This shell closes one half of a drone's motor pod against rain and comes off to reach a plug at the pod's nose. The datum is the rotor's axis where it crosses the arm's: x outward, z toward the propeller. Through the shell runs a metal body 62 mm wide, from x = -135 to 70, its underside at z = -40, with cooling slots across it up to z = -28 that must stay open. Toward the nose, from x = 52, its sides are cut back 10 mm between z = -22 and 18. A plastic cover meets the shell at z = 6, where its outline is a drum of 81 mm radius, a nose reaching x = 88 and a tail at x = -104. Behind the tail the cover runs on as a box 74 mm wide to x = -136.5, open below by about 3 mm on each side of the body. The cover's rim has an inside rebate, 3.2 mm high, starting 1.2 mm in from the outer face. Two bosses in it, at x = 0, y = ±69 with faces at z = 26, take 3.5 mm tapping screws from the shell's side. Half the pods fly upside down. Only air and vibration load it; 240 a year, -20 to 50 °C.

Since the metal body carries every load, this can be a thin skin: 2.5 mm of glass-filled PA6, which keeps its shape in the warmth beside the cooling slots.

The shell wraps the body's two sides and nose and is open at the back and under the body. Along the sides it ends at z = -28, level with the roofs of the cooling slots, so air still passes through them. It clears the body by about 0.5 mm at that edge, growing to 1 mm at the seam. At the two front corners the body juts out through the shell, which needs an opening there to slip past it. Above z = -22, where the body is cut back, this leaves a hole up to 5 mm wide and 10 mm high that lets driven rain in. On every pod both holes are stopped with a bit of 6 mm foam cord under neutral-cure silicone once the shell is on.

A lip 1.1 mm thick and 3 mm high laps into the cover's rebate with 0.2 mm of play, so with the cover on top water would have to climb 3 mm to get in there. Upside down, the two plastic parts alone would not keep rain out: the lap then runs downhill into it, the gaps round the body, up to 3 mm wide at the cover's box, face the sky, and the two screw wells stand open like cups, with only a screw head over the hole in each floor. On those pods the seam and these gaps therefore get a bead of neutral-cure silicone, with a 4 mm foam cord behind it at the box, and the 9 mm mouth of each well a plug of 10 mm foam cord under silicone. This leaves the cooling slots open; it is cut when the shell comes off and renewed when it goes back, as at the front corners. The foam cord and silicone are put in by hand and have no shape in the program, so a comment there calls for them.

The cover's bosses lie 20 mm above the seam, so two hollow posts rise to meet them. The screw heads sit deep inside, on 3 mm floors. Moulding suits these posts and the repeated seam; the outer walls slope and the wells have 1 degree of draft.

CAD program (build123d, mm):

```python
"""Pod tub."""

import functools
import math
from collections import namedtuple
from build123d import *

def tan(degrees):
    return math.tan(math.radians(degrees))


X = Vector(1, 0, 0)
Z = Vector(0, 0, 1)
BOTH = (1, -1)
UP = (Align.CENTER, Align.CENTER, Align.MIN)
PITCH = {3: 0.5, 4: 0.7, 5: 0.8, 6: 1, 8: 1.25, 10: 1.5, 12: 1.5, 16: 1.5}  # M12 and M16 fine
CLEAR = {3: 3.4, 4: 4.5, 5: 5.5, 6: 6.6, 8: 9}
POD_ROOT = -135
POD_NOSE = 70
POD_W = 62
POD_TOP = 32
POD_FOOT = -40
DRAIN_D = 4
COVER_SEAM, COVER_WALL, COVER_PLAY, COVER_DRAFT, COVER_NOSE_W = 6, 2.5, 0.3, 1.2, 40
COVER_LIP, COVER_LIP_T, COVER_LIP_PLAY = 3, 1.1, 0.2  # the tub's lip laps inside the cover
COVER_ROWS = [(-28, 73, 74), (COVER_SEAM, 81, 83), (30, 80, 82), (46, 70, 73)]  # z, radius, nose
COVER_TAIL, COVER_FLANK = (-104, 35), [(34, -28), (82, 3)]  # x, y where the egg ends; y, z of the sloping flanks
COVER_BOX = [(COVER_SEAM, POD_ROOT - 1.5, -71, 37), (POD_TOP + 1, POD_ROOT, -71.5, 36.5), (60, -134, -72, 36), (66, -131, -74, 32)]  # z, x from, x to, half width
COVER_NOSE = [(-31, 60, 78, 12), (-15, 59, 83, 27), (COVER_SEAM - 2, 58, 88, 28), (COVER_SEAM + 2, 58, 88, 28), (25, 59, 87, 12)]
COVER_SCREWS = [(x, s * y) for x, y in ((-123.5, 24.5), (63.5, 24)) for s in BOTH]
SHELL_SCREWS, SHELL_SEAT, SHELL_PILOT = [(0, s * 69) for s in BOTH], 26, 2.7
WELL_D, WELL_WALL, WELL_FLOOR = 8, 2, 3
CAPACITOR_X = -100
BASE_D = 120
Drilled = namedtuple("Drilled", "at along d depth thread reamed", defaults=(0, False))


def plain(at, along, d, depth):
    return Drilled(Vector(at), along, d, depth)


def facing(at, out, x=None):
    """The place at a point whose z points out of the work."""
    return Plane(origin=at, z_dir=out, x_dir=x).location


def cut_holes(holes):
    drills = [(h, (h.d - PITCH[h.d]) if h.thread else h.d, h.depth) for h in holes] + [(h, h.d, h.thread) for h in holes if h.thread]
    add([Solid.make_cylinder(d / 2, depth, Plane(h.at, z_dir=h.along)) for h, d, depth in drills], mode=Mode.SUBTRACT)


def tangent_point(centre, radius, point, side):
    """Where a line from the point touches the circle."""
    reach = Vector(point) - Vector(centre)
    return Vector(centre) + reach.normalized().rotate(Axis.Z, side * math.degrees(math.acos(radius / reach.length))) * radius


COVER_DRAIN = plain((CAPACITOR_X, 0, COVER_BOX[-1][0]), -Z, DRAIN_D, COVER_WALL)


def tapering_box(rows):
    with BuildPart() as box:
        for z, x0, x1, half in rows:
            with BuildSketch(Plane.XY.offset(z)), Locations(((x0 + x1) / 2, 0)):
                Rectangle(x1 - x0, 2 * half)
        loft(ruled=True)
    return box.part


def egg(z, radius, nose, inset):
    """The drum's outline at one of its rows."""
    r, draft = radius - inset * (0.7 if z == COVER_ROWS[-1][0] else 1), abs(z - COVER_SEAM) * tan(COVER_DRAFT)
    front, back = Vector(nose - inset, COVER_NOSE_W / 2 - draft), Vector(COVER_TAIL[0] + inset + 3 * draft, COVER_TAIL[1] - inset - draft)
    a, b = tangent_point((0, 0), r, front, 1), tangent_point((0, 0), r, back, -1)
    with BuildSketch() as outline:
        with BuildLine():
            Polyline((front.X, 0), front, a)
            ThreePointArc(a, (0, r), b)
            Polyline(b, back, (back.X, 0))
            mirror(about=Plane.XZ)
        make_face()
    return outline.sketch


def seam_band(outer, inner):
    """The wall at the seam between two insets, from where it leaves the box at the root."""
    _, x0, x1, half = COVER_NOSE[2]
    with BuildSketch() as band:
        for inset, mode in ((outer, Mode.ADD), (inner, Mode.SUBTRACT)):
            add(egg(*COVER_ROWS[1], inset), mode=mode)
            with Locations(((x0 + x1) / 2, 0)):
                Rectangle(x1 - x0 - 2 * inset, 2 * (half - 1.1 * inset), mode=mode)
        with Locations((COVER_TAIL[0] + 8 + outer, 0)):
            Rectangle(POD_W, 2 * POD_W, align=(Align.MAX, Align.CENTER), mode=Mode.SUBTRACT)
    return band.sketch


@functools.cache
def cover_body(inset):
    """The egg-shaped drum with its shoulder and two sloping flanks, its nose, and the box at its root; inset: the room inside."""
    with BuildPart() as body:
        loft([Plane.XY.offset(min(row[0], COVER_ROWS[-1][0] - inset)) * egg(*row, inset) for row in COVER_ROWS], ruled=True)
        (y0, z0), (y1, z1) = COVER_FLANK
        for s in BOTH:
            with Locations(facing((0, s * y0, z0 + 1.2 * inset), (0, s * (z1 - z0), y0 - y1), X)):
                Box(300, 300, 60, align=UP, mode=Mode.SUBTRACT)
        for rows, ends in ((COVER_BOX, (0, 0, 0, -1)), (COVER_NOSE, (1, 0, 0, 0, -1))):  # the end rows move along z, and less sideways
            add(tapering_box([(z + end * inset, x0 + inset, x1 - inset, half - inset * (0.4 if end else 1.1)) for (z, x0, x1, half), end in zip(rows, ends)]))
    return body.part


def well(at, way, d, depth):
    """A drafted round that widens along way from its floor."""
    return Solid.make_cone(d / 2, d / 2 + depth * tan(1), depth, Plane(at, z_dir=way))


def well_bores(way):
    """The screw wells of the upper (1) or lower (-1) shell."""
    points, seat = (COVER_SCREWS, POD_TOP) if way > 0 else (SHELL_SCREWS, SHELL_SEAT)
    return [well((x, y, seat + way * WELL_FLOOR), Z * way, WELL_D, 40) for x, y in points]


way = -1

points, seat = (COVER_SCREWS, POD_TOP) if way > 0 else (SHELL_SCREWS, SHELL_SEAT)
room = [(z, POD_ROOT - 5, POD_NOSE + play, POD_W / 2 + play) for z, play in ((POD_FOOT, COVER_PLAY), (COVER_SEAM, COVER_PLAY + 0.7), (POD_TOP + COVER_PLAY, COVER_PLAY))]
with BuildPart() as shell:
    add(cover_body(0))
    add([cover_body(COVER_WALL), tapering_box(room)], mode=Mode.SUBTRACT)
    split(bisect_by=Plane.XY.offset(COVER_SEAM), keep=Keep.TOP if way > 0 else Keep.BOTTOM)
    seam, lip = Plane.XY.offset(COVER_SEAM), COVER_WALL - COVER_LIP_T
    if way > 0:
        extrude(seam * seam_band(lip - COVER_LIP_PLAY, COVER_WALL + 1), amount=COVER_LIP + COVER_LIP_PLAY, dir=Z, mode=Mode.SUBTRACT)
    else:
        extrude(seam * seam_band(lip, COVER_WALL), amount=COVER_LIP, dir=Z)
    add([well((x, y, seat), Z * way, WELL_D + 2 * WELL_WALL, 40) for x, y in points])
    if way > 0:
        add([well((x, y, SHELL_SEAT), Z, 7, 20) for x, y in SHELL_SCREWS])
    add(cover_body(0), mode=Mode.INTERSECT)
    add(well_bores(way), mode=Mode.SUBTRACT)
    cut_holes([plain((x, y, seat), Z * way, CLEAR[4], WELL_FLOOR) for x, y in points])
    if way > 0:
        cut_holes([plain((x, y, SHELL_SEAT), Z, SHELL_PILOT, 16) for x, y in SHELL_SCREWS])
        cut_holes([plain(Z * COVER_ROWS[-1][0], -Z, BASE_D + 2, COVER_WALL), COVER_DRAIN])  # the motor's opening

# Once fitted, it is sealed with neutral-cure silicone. Every pod: the holes at the front corners, over 6 mm foam cord.
# Upside down also: the seam, the gaps round the body, over 4 mm cord at the cover's box, and the wells, over plugs of 10 mm cord.
result = shell.part
```
